A motor has to turn a shaft inside a vacuum chamber through a closed wall. Two equal discs do it, one on each side, so 600 a year are needed.

Datum is the disc's face towards the wall. The wall is 3 mm thick and 2 mm away. Each disc holds four magnets, 20 mm across and 5 thick, flush with that face at 22 mm radius, with poles in turn.

Both shafts are 9.97 mm thick and end 4 mm behind the face. Both have a flat, 4 mm from the axis, between 10 and 22 mm behind the face.

On the vacuum side the disc must support a bearing's inner ring, 15.1 mm across, at 26 mm. It reaches the ring through a 22 mm bore that starts at 24. On the motor side a bracket lies at 29. The room is 78 mm across.

Speed is 1,650 rpm, the motor gives 0.15 N m, and the magnets should slip at about 0.6. Expect ethanol and water vapour.

Aluminium 6061 does not draw the field, so it leaves the flux between neighbouring magnets to cross the wall. It also turns easily from bar.

The disc is 70 mm across, which leaves 4 mm all round in the room given. The pockets are milled 20.1 mm wide and 5 deep, so glued magnets lie flush and keep the 2 mm gap. Outside each pocket stands a rim of almost 3 mm. At speed a 12 g magnet pulls outwards with 0.012 × 0.022 × 173² = 8 N, and this rim takes it even if the glue fails. Behind the pockets 5 mm of metal remain.

The hub is 24 mm across and carries an M5 set screw 16 mm behind the face, in the middle of the flat. It stops at 22 mm, short of the bearing's housing. From there a neck of 14 mm goes on to 26 mm, passes through the 22 mm bore and touches only the inner ring. On the motor side the same neck ends 3 mm above the bracket, so one disc serves both.

The part in FreeCAD (millimetres):

```python
"""Coupling disc."""

import FreeCAD as App
import Part
from FreeCAD import Vector

DISC_D, DISC_T, DISC_H, MAGNET_R, POCKET_D, POCKET_DEEP, SET_Z, FLAT = 70, 10, 26, 22, 20.1, 5, 16, 4
REAR = Vector(1, 0, 0)
UP = Vector(0, 0, 1)


def polar(r, z, *angles):
    return [App.Rotation(UP, a).multVec(Vector(r, 0, z)) for a in angles]


MAGNETS = polar(MAGNET_R, 0, 45, 135, 225, 315)
SET_SCREW = Vector(FLAT + 8, 0, SET_Z)


def turned(*profile):
    """Body of revolution from (r, z) corners."""
    points = [Vector(r, 0, z) for r, z in profile]
    half = Part.Face(Part.makePolygon(points + points[:1]))
    return half.revolve(Vector(0, 0, 0), UP, 360)


DISC_HUB = [(7, DISC_H), (7, DISC_H - 4), (12, DISC_H - 4), (12, DISC_T), (DISC_D / 2, DISC_T)]

disc = turned((5, DISC_H), *DISC_HUB, (DISC_D / 2, 0), (5, 0))

# Magnet pockets, open at the bottom
for p in MAGNETS:
    disc = disc.cut(Part.makeCylinder(POCKET_D / 2, POCKET_DEEP, p, UP))

# Set screw hole, from inside the bore to 1 mm beyond the hub
disc = disc.cut(Part.makeCylinder(5 / 2, 10 + 1, SET_SCREW - REAR * 10, REAR))

result = disc
Part.show(result)
```
